This spring holds a floor robot's front bumper out and lets it move 4 mm back when it meets something. It is fixed by one 2.9 mm screw in a post, whose top is our datum. The bumper bears on it through two upright ribs, 35 mm either side of the screw and 8 mm ahead of it, which reach from 12 mm below the datum to well above it. Between post and ribs stands a curved wall with a gap 8.8 mm wide in its middle. The push should be at least 1 N with the bumper out, and at most 5 N when it is right back. It works indoors, in dust, for many thousands of knocks; 200,000 are needed a year.

One flat leaf can push on both ribs, so it also centres the bumper. It is stamped from 0.3 mm stainless 301, which needs no coating.

The leaf is 76 mm long and 8 mm high and lies ahead of the wall. A 6 mm tab in its middle rises, bends back through the wall's gap with a 1.8 mm inside radius, and takes the screw in a 3.2 mm hole.

Each arm is about 35 mm long: 3 × 190,000 × 0.018 / 35³ = 0.24 N/mm, so the pair gives 0.48 N/mm. The shape is shown as fitted. Free, the tab is bent 20 degrees less, which gives 3 mm or 1.5 N of preload. Full travel adds 1.9 N, 3.4 N in all. Stress beside the tab is then about 1.7 × 32 / 0.12 = 450 MPa, moderate for hard-rolled 301.

The model, in CadQuery:

```python
"""Bumper spring, as fitted.

The origin is on the floor under the robot's centre; z points up and the nose to -y.
The datum, the post's top, lies at z = 42, and the screw at x = 0, y = -150.5.
"""

import cadquery as cq

CLEAR = 3.2
LEAF_Y, LEAF_T, LEAF_Z, LEAF_H, LEAF_R, LEAF_TAB_W = -158.4, 0.3, 31, 8, 1.8, 6
LEAF_SCREW = (0, -150.5)
LEAF_SEAT = 42
LEAF_X = 38

LEAF_TAB_END = LEAF_SCREW[1] + 4.5

front, knee = LEAF_Y - LEAF_T, (LEAF_Y + LEAF_R, LEAF_SEAT - LEAF_R)

leaf = cq.Workplane("XY", origin=(0, front, LEAF_Z)).box(
    2 * LEAF_X, LEAF_T, LEAF_H, centered=(True, False, False)
)

tab = (
    cq.Workplane("YZ")
    .moveTo(front, LEAF_Z + 1)
    .lineTo(front, knee[1])
    .tangentArcPoint((LEAF_R + LEAF_T, LEAF_R + LEAF_T))
    .lineTo(LEAF_TAB_END, LEAF_SEAT + LEAF_T)
    .lineTo(LEAF_TAB_END, LEAF_SEAT)
    .lineTo(knee[0], LEAF_SEAT)
    .tangentArcPoint((-LEAF_R, -LEAF_R))
    .lineTo(LEAF_Y, LEAF_Z + 1)
    .close()
    .extrude(LEAF_TAB_W / 2, both=True)
)

hole = (
    cq.Workplane("XY", origin=(0, 0, LEAF_SEAT - 1))
    .moveTo(*LEAF_SCREW)
    .circle(CLEAR / 2)
    .extrude(2)
)

result = leaf.union(tab).cut(hole)
```
